Each end of a rail robot's underside needs a removable housing that lets air through and carries a range sensor; 200 a year, for dusty rooms with spray. Datum: robot centre, belly plane. The belly plate ends at x = 91. The cover above has its lower edge at z = 62, half-width 210, end at x = 275, corners cut by 46, and side arches of 25 mm radius starting at x = 103.

Six M4 standoffs at z = 54 meet the housing's inside: at x = 194 on both sides, at x = 242 on both corners, and at y = ±117 on the end, where they reach x = 261.5. The M30 sensor sits at y = 0, z = 25; its head stands 15 mm proud and must not pass x = 279. Two M4 screws of a pull bar enter at y = ±35, z = 57.5. A release key passes upward at x = 151, y = 0. The housing is drawn off by hand.

One blank of 5052-H32, 1.52 mm thick, is laser-cut and folded into floor, end face, sides and corners. It carries only itself, a sensor and the pull bar, so thin sheet will do, and the laser cuts all the vents in the same pass.

The end face lies at x = 263, which keeps the sensor's head at 278. It rises to z = 78, behind the cover's edge, so that no gap shows there. The sides stop 0.8 mm below the cover and follow its arches.

Air passes nine upright slots in each side and 22 in the end, each 4.5 x 39 mm, and two fields of 36 holes in the floor. The 12 mm hole for the key is also a drain.

The six screw holes are 5.5 mm for M4, because their positions run across several bends. The pull bar's two holes stay square-edged for clinch nuts; the other cut edges are broken by 0.2 mm for the hands. Powder coat finishes it.

The model, in build123d:

```python
"""Vent housing."""

import math
from functools import cache
from build123d import *

THIN = 1.52
MEDIUM = 1.9
THICK = 3.04
BEND_R = {THIN: 1.52, MEDIUM: 2.5, THICK: 3.5}
SEAM, RELIEF = 0.2, 0.8  # gap at the inside of a corner that is not folded; how far a bend stops short of the next one
EDGE_BREAK = 0.2  # brushed onto the cut edges of pieces that are too large for the tumbler
CLEAR = {3: 3.4, 4: 4.5, 5: 5.5, 6: 6.6, 8: 9, 10: 11}
CLINCH_HOLE = {3: 4.2, 4: 5.4, 6: 8.7}
HALF_L, HALF_W, CORNER = 275, 210, 46
SIDE_X, END_Y = HALF_L - CORNER, HALF_W - CORNER
SKIRT_Z = 62
ARCH_X = 103
ARCH_R = 25
BELLY_X, RECESS, HOUSING_GAP = 92, 12, 0.8
FACE_X, FACE_Y = HALF_L - RECESS, END_Y - RECESS
FACE_TOP = 78  # behind the cover's skirt
VENT_W, VENT_Z, VENT_PITCH = 4.5, (8, 47), 9
SIDE_VENTS, END_VENTS = (121, 9), (31.5, 11)  # first slot, count
SENSOR_Z, SENSOR_THREAD = 25, 30  # ultrasonic sensor M30 x 1.5
HOUSING_SCREW_Z, SIDE_SCREW_X, END_SCREW_Y = 54, 194, 117
FLOOR_VENT_D, FLOOR_VENT_PITCH, FLOOR_VENTS, FLOOR_VENTS_AT = 4, 10, (4, 9), (146, 127)  # a field of holes on each side: along and across, and its middle
GRIP_Z = 57.5
GRIP_PITCH = 70
KEY_HOLE = 12
BOGIE_X = 100
SPRING_AT = (51, 12)
RELEASE_AT = (SPRING_AT[0], 0)
CUT = Mode.SUBTRACT
UP = (Align.CENTER, Align.CENTER, Align.MIN)


def top(z):
    return Plane.XY.offset(z)


def facing_x(x, sign=1):
    """A face that looks along x: its x is sign times the piece's y, its y the piece's z."""
    return Plane((x, 0, 0), (0, sign, 0), (sign, 0, 0))


def facing_y(y, sign=1):
    """A face that looks along y: its x is -sign times the piece's x, its y the piece's z."""
    return Plane((0, y, 0), (-sign, 0, 0), (0, sign, 0))


def flipped(points):
    return [(x, -y) for x, y in points]


def rod(plane, points, d, length, mode=Mode.ADD):
    """Round bosses that stand on a plane."""
    with Locations(plane), Locations(*points):
        Cylinder(d / 2, length, align=UP, mode=mode)


def holes(plane, points, d, depth):
    rod(plane.offset(-depth), points, d, depth, CUT)


def both(half):
    return (-half, half)


def edges_of(face):
    return list(zip(face, face[1:] + face[:1]))


def normal_of(face):
    return sum((a.cross(b) for a, b in edges_of(face)), Vector()).normalized()


def common_edge(face, other):
    """The numbers of the two edges by which two faces meet, if they do."""
    for i, (a, b) in enumerate(edges_of(face)):
        way = (b - a).normalized()
        for j, ends in enumerate(edges_of(other)):
            low, high = sorted((p - a).dot(way) for p in ends)
            if all((p - a).cross(way).length < 1e-6 for p in ends) and min(high, (b - a).length) - max(low, 0) > 1:
                return i, j


def sheet(faces, folds, t, outward, welded_to=()):
    """Folded sheet. faces: outlines on its outer skin, the first looking outward; folds: (face, flange) pairs.
    Faces that meet without a fold, here or in welded_to, are set back as for a corner weld; this housing's stay open, unwelded. Gives the roots of those corners."""
    faces, r = [[Vector(p) for p in f] for f in faces], BEND_R[t]
    if normal_of(faces[0]).dot(Vector(outward)) < 0:
        faces[0].reverse()
    for root, flange in folds:
        (a, b), (c, d) = (edges_of(faces[f])[k] for f, k in zip((root, flange), common_edge(faces[root], faces[flange])))
        if (b - a).dot(d - c) > 0:
            faces[flange].reverse()
    normals, flats, roots = [normal_of(f) for f in faces], [], []

    def convex(root, flange):
        a, b = edges_of(faces[root])[common_edge(faces[root], faces[flange])[0]]
        return normals[root].cross(normals[flange]).dot(b - a) > 0

    for k, (face, normal) in enumerate(zip(faces, normals)):
        setback, welded = [0] * len(face), []
        for n, other in enumerate(faces + [[Vector(p) for p in f] for f in welded_to]):
            if n != k and (edge := common_edge(face, other)):
                half = math.tan(math.acos(min(abs(normal.dot(normal_of(other))), 1)) / 2)
                folded = (k, n) in folds or (n, k) in folds
                setback[edge[0]] = (r + t * convex(k, n)) * half if folded else t * half + SEAM / 2
                welded += [] if folded else [edge[0]]
        inward = [normal.cross(b - a).normalized() for a, b in edges_of(face)]
        flat = []
        for i, corner in enumerate(face):
            c = inward[i - 1].dot(inward[i])
            flat.append(corner + (inward[i - 1] * (setback[i - 1] - c * setback[i]) + inward[i] * (setback[i] - c * setback[i - 1])) / (1 - c * c))
        flats.append(flat)
        roots += [Edge.make_line(*(p - normal * t for p in edges_of(flat)[i])) for i in welded]
        extrude(Face(Wire.make_polygon(flat)), t, dir=-normal)
    for root, flange in folds:
        i, j = common_edge(faces[root], faces[flange])
        (a, b), ends = edges_of(flats[root])[i], edges_of(flats[flange])[j]
        way, normal = (b - a).normalized(), normals[root]
        bent = [common_edge(faces[root], faces[f if r0 == root else r0])[0] for r0, f in folds if root in (r0, f)]
        first, last = (RELIEF * ((i + step) % len(flats[root]) in bent) for step in (-1, 1))
        low, high = sorted((p - a).dot(way) for p in ends)
        a, b = a + way * max(low, first), a + way * min(high, (b - a).length - last)
        axis = Axis(a - normal * (r + t), way) if convex(root, flange) else Axis(a + normal * r, -way)
        revolve(Face(Wire.make_polygon([a, b, b - normal * t, a - normal * t])), axis, normal.get_angle(normals[flange]))
    return roots


def square_rims(shortest):
    """Where a cut meets the skin at a square edge, but for the fine steps beside bend reliefs."""
    normals, steps = {}, [v for edge in edges() if edge.length < RELIEF / 16 for v in edge.vertices()]
    for face in faces():
        for edge in face.edges():
            normals.setdefault(edge, []).append(face.normal_at(edge @ 0.5))
    return [edge for edge, (a, *b) in normals.items() if b and abs(a.dot(b[0])) < 0.5 and edge.length > shortest and not any(v in steps for v in edge.vertices())]


def break_cut_edges(t, size, roots=()):
    """Chamfers both rims of every cut in sheet of that thickness, the long ones first. Any roots it is given and the ends of bends stay square."""
    for shortest in (8 * t, 4 * t):
        if size and (rims := [rim for rim in square_rims(shortest) if all(root.distance_to(rim @ 0.5) > size for root in roots)]):
            chamfer(rims, size)


def wall(a, b, z0, z1):
    return [(*a, z0), (*b, z0), (*b, z1), (*a, z1)]


def mirrored(face, x=1, y=1):
    return [(p[0] * x, p[1] * y, p[2]) for p in face]


def housing_screw_planes(inset=0):
    """The six screws of a vent housing, on its skin or that far inside it."""
    spots = [((SIDE_SCREW_X, HALF_W), (0, 1)), ((SIDE_X + 13, HALF_W - 13), (1, 1)), ((FACE_X, END_SCREW_Y), (1, 0))]
    return [Plane((x, s * y, HOUSING_SCREW_Z), z_dir=(u, s * v, 0)).offset(-inset) for (x, y), (u, v) in spots for s in (1, -1)]


GRIP_SCREWS = [(y, GRIP_Z) for y in both(GRIP_PITCH / 2)]


@cache
def make_vent_housing(edge=EDGE_BREAK):
    rim, start = SKIRT_Z - HOUSING_GAP, ARCH_X + HOUSING_GAP
    half = [(BELLY_X, HALF_W), (SIDE_X, HALF_W), (HALF_L, END_Y), (FACE_X, FACE_Y)]
    floor = [(*p, 0) for p in half + flipped(half)[::-1]]
    side, corner, reveal = wall((start, HALF_W), half[1], 0, rim), wall(half[1], half[2], 0, rim), wall(half[2], half[3], 0, rim)
    face = wall(half[3], (FACE_X, -FACE_Y), 0, FACE_TOP)
    with BuildPart() as housing:
        sheet([floor, face, *(mirrored(f, y=s) for f in (side, corner, reveal) for s in (1, -1))], [(0, 1), (0, 2), (0, 3), (0, 4), (0, 5), (4, 6), (5, 7)], THIN, (0, 0, -1))
        with BuildSketch(facing_y(0, -1)):  # the sides follow the cover's arches
            with Locations((start, rim)):
                Rectangle(2 * ARCH_R, 2 * ARCH_R)
            with Locations((start + ARCH_R, rim - ARCH_R)):
                Circle(ARCH_R, mode=CUT)
            with Locations(*((SIDE_VENTS[0] + k * VENT_PITCH, sum(VENT_Z) / 2) for k in range(SIDE_VENTS[1]))):
                SlotOverall(VENT_Z[1] - VENT_Z[0], VENT_W, rotation=90)
        extrude(amount=HALF_W, both=True, mode=CUT)
        with BuildSketch(facing_x(FACE_X)):
            with Locations(*((y, sum(VENT_Z) / 2) for k in range(END_VENTS[1]) for y in both(END_VENTS[0] + k * VENT_PITCH))):
                SlotOverall(VENT_Z[1] - VENT_Z[0], VENT_W, rotation=90)
            with Locations((0, SENSOR_Z)):
                Circle(SENSOR_THREAD / 2 + 0.25)
        extrude(amount=-THIN, mode=CUT)
        holes(top(THIN), [(BOGIE_X + RELEASE_AT[0], 0)], KEY_HOLE, THIN)
        with BuildSketch(), Locations(*((FLOOR_VENTS_AT[0], y) for y in both(FLOOR_VENTS_AT[1]))):
            with GridLocations(FLOOR_VENT_PITCH, FLOOR_VENT_PITCH, *FLOOR_VENTS):
                Circle(FLOOR_VENT_D / 2)
        extrude(amount=THIN, mode=CUT)
        for plane in housing_screw_planes():
            holes(plane, [(0, 0)], CLEAR[5], THIN)  # oversize for M4: the holes lie across bends
        break_cut_edges(THIN, edge)
        holes(facing_x(FACE_X), GRIP_SCREWS, CLINCH_HOLE[4], THIN)  # square-edged, for the clinch nuts to bite
    return housing.part


result = make_vent_housing()
```
